Sizes are in mm, from the centre of a robot base's rear face, level with the underside of the base's feet.

- The housing gives the power cable, signal cable and mortar hose a protected way into the base.
- The base has an opening of 200 × 130 centred 94 up, and four M6 threads at 250 × 120 round the same centre. An earth screw, M6, sits 125 to one side at that height.
- A removable cover carries the sockets. Its inner face stands 152 behind the base. Its flanges reach back over top and bottom, 176 apart inside. It is 510 wide and held by four M5 screws at 480 × 110. Flanges and screws are centred 94 up, like the opening.
- Inside the cover, the signal socket's nuts reach 227 from the centre.
- Foam squeezed to 2 seals all round the cover.
- Wet, with cement splashes; 400 a year.

The cover already has a top and a bottom, so this part needs only a back, two sides and something for the screws to hold. One S235 sheet, 2.28 mm thick, does it with four folds: a channel 510 wide with a 24 mm lip along each side. There is nothing to weld, and no tool to pay for at 400 a year.

Taking 2 mm of foam off each gap gives a depth of 150 mm and a height of 172. The lips end 231 mm from the centre, which just clears the signal socket's nuts at 227.

M5 threads in 2.28 mm sheet would strip after a few openings, so the lips have holes for pressed-in nuts. The back repeats the base's opening, with 20 mm corners, and has clearance holes for the four M6 screws and the earth screw. All holes are laser-cut in the flat. Zinc plating follows, so the cut edges are covered too.

The part in build123d (millimetres):

```python
"""Connector housing."""

import math
from collections import namedtuple
from build123d import *

WAYS = {"+X": Vector(1, 0, 0), "-X": Vector(-1, 0, 0), "+Y": Vector(0, 1, 0), "-Y": Vector(0, -1, 0), "+Z": Vector(0, 0, 1), "-Z": Vector(0, 0, -1)}
CLEAR = {3: 3.4, 4: 4.5, 5: 5.5, 6: 6.6, 8: 9, 10: 11, 12: 13.5, 16: 17.5, 20: 22}
MIDDLE = [(0, 0)]
Cut = namedtuple("Cut", "kind out level at d depth")


def polar(r, angle, centre=(0, 0)):
    return centre[0] + r * math.cos(math.radians(angle)), centre[1] + r * math.sin(math.radians(angle))


def grid(u, v, centre=(0, 0)):
    return [(centre[0] + a * u / 2, centre[1] + b * v / 2) for a, b in ((1, 1), (-1, 1), (-1, -1), (1, -1))]


def bearing_of(a, b):
    return math.degrees(math.atan2(b[1] - a[1], b[0] - a[0]))


TUNNEL_END = -455
BOX_WIDTH, BOX_DEPTH, BOX_HEIGHT, BOX_LOW, BOX_LIP, BOX_SHEET = 510, 150, 172, 8, 24, 2.28
BOX_MID = (0, BOX_LOW + BOX_HEIGHT / 2)
BOX_WINDOW, BOX_SCREWS = (200, 130, 20), grid(BOX_WIDTH - 30, 110, BOX_MID)
TUNNEL_TAPS = Cut("tap", "-X", TUNNEL_END, grid(250, 120, BOX_MID), 6, 14)
EARTH_TAP = Cut("tap", "-X", TUNNEL_END, [(-125, BOX_MID[1])], 6, 14)
CLINCH = {4: (5.4, 7.9), 5: (6.4, 8.7)}  # self-clinching nuts: shank, body
BOX_NUTS = Cut("tap", "-X", -BOX_DEPTH, BOX_SCREWS, 5, 5)


def level(axis, at):
    """The plane across an axis, with x and y (across Z), x and z (across Y) or y and z (across X) as its own axes."""
    return {"X": Plane.YZ.offset(at), "Y": Plane.XZ.offset(-at), "Z": Plane.XY.offset(at)}[axis[-1]]


def outline(corners):
    """A polygon; a corner's third number is its radius."""
    turning = sum(a[0] * b[1] - b[0] * a[1] for a, b in zip(corners, corners[1:] + corners[:1]))
    with BuildSketch() as sketch:
        Polygon(*[corner[:2] for corner in corners[::1 if turning > 0 else -1]], align=None)
        for u, v, *radius in corners:
            if radius:
                fillet(sketch.vertices().sort_by_distance((u, v, 0))[0], radius[0])
    return sketch.sketch


def discs(d, places=MIDDLE):
    with BuildSketch() as sketch, Locations(*places):
        Circle(d / 2)
    return sketch.sketch


def oblong(width, height, radius, place=(0, 0)):
    with BuildSketch() as sketch, Locations(place):
        RectangleRounded(width, height, radius)
    return sketch.sketch


def raised(sketch, axis, start, end, draft=0, edge=0, mode=Mode.ADD):
    """Extrudes a sketch along an axis, with draft, and with a radius round its far face."""
    way = WAYS["+" + axis[-1]] * (1 if end > start else -1)
    with BuildPart() as feature:
        extrude([face if face.normal_at().dot(way) > 0 else -face for face in (level(axis, start) * sketch).faces()], abs(end - start), taper=draft)
        if edge:
            fillet(feature.edges().group_by(Axis((0, 0, 0), way))[-1], edge)
    add(feature.part, mode=mode)


def folded(corners, thickness):
    """The section of a sheet that is folded left at right angles along its outside corners, with an inside radius of one thickness."""
    lefts = [polar(thickness, bearing_of(a, b) + 90) for a, b in zip(corners, corners[1:])]
    inner = [(c[0] + a[0] + b[0], c[1] + a[1] + b[1]) for c, a, b in zip(corners, [(0, 0)] + lefts, lefts + [(0, 0)])]
    return outline([corners[0], *[(*c, 2 * thickness) for c in corners[1:-1]], corners[-1], inner[-1], *[(*c, thickness) for c in inner[-2:0:-1]], inner[0]])


half = BOX_WIDTH / 2
with BuildPart() as part:
    raised(folded([(-BOX_DEPTH, BOX_LIP - half), (-BOX_DEPTH, -half), (0, -half), (0, half), (-BOX_DEPTH, half), (-BOX_DEPTH, half - BOX_LIP)], BOX_SHEET),
           "Z", BOX_LOW, BOX_LOW + BOX_HEIGHT)
    raised(oblong(*BOX_WINDOW, BOX_MID), "X", 0, -BOX_SHEET, mode=Mode.SUBTRACT)
    raised(discs(CLEAR[6], TUNNEL_TAPS.at + EARTH_TAP.at), "X", 0, -BOX_SHEET, mode=Mode.SUBTRACT)
    raised(discs(CLINCH[BOX_NUTS.d][0], BOX_NUTS.at), "X", -BOX_DEPTH, BOX_SHEET - BOX_DEPTH, mode=Mode.SUBTRACT)

result = part.part
```
